Two joints of a welding robot face each other, with their seams 297 mm apart, and need a stiff link between them. Each joint has a collar that stands 12 mm out from its seam. Its 92 mm bore runs on to 5 mm behind the seam, where a ledge narrows it to 84 mm. Sixteen countersunk M4 × 14 screws pass through the 9 mm wall of each collar, 6 mm from the seam, the first at 11.25°.

The link bears 120 N m of bending in normal work and 150 N m in a stop. Loose wires run through it and must not touch a screw. The shop is dusty, with some spatter. Make 200 a year.

A round tube suits both bores and leaves room for the wires. I take extruded 6061 of 93 mm outside and 79 mm bore, and turn only the ends. The tube is 307 mm long, so each end stands on its ledge.

The seats are 91.99 mm, 0.01 under the bore. The screws can then close the collar on the tube, and friction carries the bending. With more play the screws themselves would bend.

At a seat the wall is 6.5 mm. A 14 mm screw uses 9 mm in the collar and 5 mm in the tube, so on paper it ends 1.5 mm short of the wires. The section modulus there is about 34 900 mm³, less a quarter for the sixteen holes: 150 N m gives about 6 MPa. Strength is no issue; the diameter comes from the joints and pays in stiffness.

The wires set the bore. A screw may be 0.35 mm too long, and an extruded wall a tenth too thin on one side, here 0.7 mm: the tip still ends 0.45 mm short of the wires. An 81 mm bore would save 0.2 kg, but it leaves only 0.5 mm on paper, and with a long screw and a wall 0.6 mm thin a tip would stand 0.45 mm out among them. The threaded holes are cut 7.5 mm deep, so that they break through the wall.

Both rings of threads are tapped in one jig, and the outside is painted, with the seats masked.

The part in build123d (millimetres):

```python
"""Upper arm tube."""

import math
from dataclasses import dataclass
from functools import cache
from build123d import *

FLIP = Rot(180, 0, 0)
PITCH = {2: 0.4, 2.5: 0.45, 3: 0.5, 4: 0.7, 5: 0.8, 6: 1, 8: 1.25, 10: 1.5}
LEAD_IN = 0.5


@dataclass(frozen=True)
class Encoder:
    """A magnetic ring with a master and a nonius track, and the chip that is built for its pole width."""
    chip: str
    body: float  # of the chip
    pole: float
    spacing: float  # of the tracks
    pairs: int

    master_r = property(lambda e: e.pole * e.pairs / math.pi)
    reader_r = property(lambda e: e.master_r - e.spacing / 2)
    outside = property(lambda e: round(2 * e.master_r + 3.5))
    inside = property(lambda e: round(2 * (e.master_r - e.spacing) - 3))


MU = Encoder("iC-MU", 5, 1.28, 3.6, 64)
MU200 = Encoder("iC-MU200", 7, 2, 4, 32)


@dataclass(frozen=True)
class JointSize:
    """One size of joint. z runs from the turning seam to the cap, x points to the side port."""
    name: str
    d: float  # barrel
    length: float
    centre: float  # seam to the port's axis
    port: float  # axis to the port's seam
    blend: float  # largest radius between barrel and port
    room: float  # bore behind the ledge
    spigot: tuple  # diameter, height; it stands inside the next housing's skirt
    socket: tuple  # diameter, depth behind the seam; it takes an output flange or a tube
    screw: float  # thread of the port, output and reducer screws
    screw_lengths: tuple  # of these three
    port_screws: int
    reducer: tuple  # diameter, length, bolt circle, screws
    spline: tuple  # circular spline: diameter, width, bolt circle, screws
    cup: float  # flexspline
    face: float  # the reducer's output face
    head_seat: float  # of the output screws
    plate: float  # seal plate
    seal: tuple  # shaft, outside, width
    front_seal: tuple  # the same, in the output flange
    o_rings: tuple  # bore and cord, in the face of the circular spline and in that of the flexspline
    bearing: tuple  # bore, outside, width
    tube_bearing: tuple  # the same, between rotor hub and encoder hub
    motor: tuple  # stator outside, stator bore, rotor bore, stack, end winding
    stack_z: float
    lead_slot: float
    casing: tuple  # diameter, flange, rear end
    ledge: tuple  # thickness, bolt circle, screws, thread, screw length
    shaft: tuple  # bore, wave generator seat, tail
    tube: tuple  # outside, bore
    encoders: tuple  # the motor's, under the board, and the output's, over it
    ring_nut: tuple  # thread, across, height
    post_circle: float
    bridge: float  # the angle between whose posts the cable bridge stands
    board: float
    cap_circle: float
    ring_bore: float

    reducer_end = property(lambda j: j.face + j.reducer[1])
    casing_z = property(lambda j: j.reducer_end + j.plate)
    ledge_z = property(lambda j: j.casing_z + j.casing[1])
    winding_end = property(lambda j: j.stack_z + j.motor[3] + j.motor[4])
    rear_bearing_z = property(lambda j: j.casing[2] - BEARING_LIP - WAVE_HEIGHT - j.bearing[2])
    front_bearing_z = property(lambda j: j.face - j.bearing[2])
    front_seal_z = property(lambda j: j.front_bearing_z - LEAD_IN - j.front_seal[2])
    boss_z = property(lambda j: -j.socket[1] - TUBE_BOSS)
    board_z = property(lambda j: j.casing[2] + BRAKE_LENGTH + STANDOFF)
    bridge_z = property(lambda j: j.board_z + BOARD_T + BRIDGE_POST)
    skirt = property(lambda j: j.spigot[0] + 1)
    plug = property(lambda j: j.socket[0] - PLUG_PLAY)
    throat = property(lambda j: j.socket[0] - 8)
    lead_r = property(lambda j: (j.motor[0] + j.motor[1]) / 4 - 0.5)
    hub = property(lambda j: j.tube_bearing[1] + 2 * HUB_WALL)
    ring_top = property(lambda j: j.board_z - READER_T - READER_GAPS[0])
    output_ring_z = property(lambda j: j.board_z + BOARD_T + READER_T + READER_GAPS[1])
    hub_top = property(lambda j: j.ring_top - MOTOR_RING[0] + MOTOR_RING[2])
    tube_end = property(lambda j: j.board_z + 2)
    collar = property(lambda j: j.tube[0] + 2 * COLLAR_WALL)


LARGE = JointSize("Large", d=117, length=132, centre=71, port=64, blend=22, room=109, spigot=(110, 12), socket=(92, 5), screw=4, screw_lengths=(14, 25, 35), port_screws=16,
                  reducer=(110, 34, 102, 12), spline=(85, 12, 77, 16), cup=63.6, face=11, head_seat=4, plate=3, seal=(30, 40, 5), front_seal=(25, 32, 4), o_rings=((66, 1.5), (90, 1.5)),
                  bearing=(25, 37, 7), tube_bearing=(25, 32, 4), motor=(76, 52, 38, 26, 5), stack_z=56, lead_slot=8, casing=(83, 11, 98), ledge=(7, 95, 8, 5, 16), shaft=(21, 28, 24),
                  tube=(19.5, 17), encoders=(MU, MU200), ring_nut=(22, 25, 3), post_circle=76, bridge=120, board=98, cap_circle=106, ring_bore=95)
PLUG_PLAY = 0.01  # of a flange or tube in a port, H7/g6: the radial screws close the spigot on it, and friction carries the load
BEARING_LIP = 1.1
WAVE_HEIGHT = 1.4
TUBE_BOSS = 1.5
BRAKE_LENGTH = 12
STANDOFF = 6
BOARD_T = 1.6
READER_T, READER_GAPS = 1, (0.4, 0.55)  # to the motor's ring and to the output's
HUB_WALL = 4
COLLAR_WALL = 2.5
MOTOR_RING = (4, 1.6, 0.8)
BRIDGE_POST = 8
UPPER_ARM = 425
UPPER_TUBE_D = 93
UPPER_TUBE_BORE = 79  # a long port screw in a thin wall still ends short of the wires


@dataclass(frozen=True)
class Holes:
    """A pattern of like holes. Each place lies in a hole's mouth, with z pointing out of the metal."""
    name: str
    at: list
    d: float
    depth: float
    tapped: bool = False
    through: bool = False
    reamed: bool = False
    counterbore: tuple = None
    countersink: float = 0
    fine: float = 0

    pitch = property(lambda h: h.fine or PITCH[h.d])
    drilled = property(lambda h: h.depth + 3 * h.pitch if h.tapped and not h.through else h.depth)
    seats = property(lambda h: [at * Pos(0, 0, -h.counterbore[1] if h.counterbore else 0) for at in h.at])


def drill(*patterns):
    for holes in patterns:
        with Locations(*holes.at):
            if holes.counterbore:
                CounterBoreHole(holes.d / 2, holes.counterbore[0] / 2, holes.counterbore[1], holes.depth)
            elif holes.countersink:
                with Locations((0, 0, LEAD_IN)):
                    CounterSinkHole(holes.d / 2, holes.countersink / 2 + LEAD_IN, holes.depth + LEAD_IN, 90)
            else:
                Hole(holes.d / 2, holes.depth)
            if holes.drilled > holes.depth:
                Hole((holes.d - holes.pitch) / 2, holes.drilled)


def bolt_circle(d, count, z, start=0, down=False):
    return [Rot(0, 0, start + k * 360 / count) * Pos(d / 2, 0, z) * Rot(180 * down, 0, 0) for k in range(count)]


def radial(d, count, z, start=0):
    return [at * Rot(0, 90, 0) for at in bolt_circle(d, count, z, start)]


def half_section(*corners):
    """The half section of a round piece from its corners (diameter, z), or (diameter, z, chamfer)."""
    spots, points = [Vector(c[0] / 2, c[1]) for c in corners], []
    for k, corner in enumerate(corners):
        sides = (spots[k - 1], spots[(k + 1) % len(spots)])
        points += [spots[k] + (side - spots[k]).normalized() * corner[2] for side in sides] if len(corner) > 2 else [spots[k]]
    with BuildSketch(Plane.XZ, mode=Mode.PRIVATE) as sketch:
        Polygon(*points, align=None)
    return sketch.sketch


def plug_holes(j, frame=Location(), through=False):
    """The threads for the port screws, in what plugs into a port."""
    places = [frame * at for at in radial(j.socket[0], j.port_screws, j.spigot[1] / 2, 180 / j.port_screws)]
    return Holes("port screws", places, j.screw, j.screw_lengths[0] - (j.spigot[0] - j.socket[0]) / 2 + (2.5 if through else 1.5), tapped=True, through=through)


UPPER_SPAN = UPPER_ARM - 2 * LARGE.port


def upper_tube_holes():
    return plug_holes(LARGE, through=True), plug_holes(LARGE, Pos(0, 0, UPPER_SPAN) * FLIP, through=True)


@cache
def make_upper_arm_tube():
    seat, depth, step = LARGE.plug, LARGE.socket[1], LARGE.spigot[1] + 1
    with BuildPart() as tube:
        revolve(half_section((UPPER_TUBE_BORE, -depth), (seat, -depth, LEAD_IN), (seat, step), (UPPER_TUBE_D, step + 1), (UPPER_TUBE_D, UPPER_SPAN - step - 1),
                             (seat, UPPER_SPAN - step), (seat, UPPER_SPAN + depth, LEAD_IN), (UPPER_TUBE_BORE, UPPER_SPAN + depth)), Axis.Z)
        drill(*upper_tube_holes())
    return tube.part


result = make_upper_arm_tube()
```
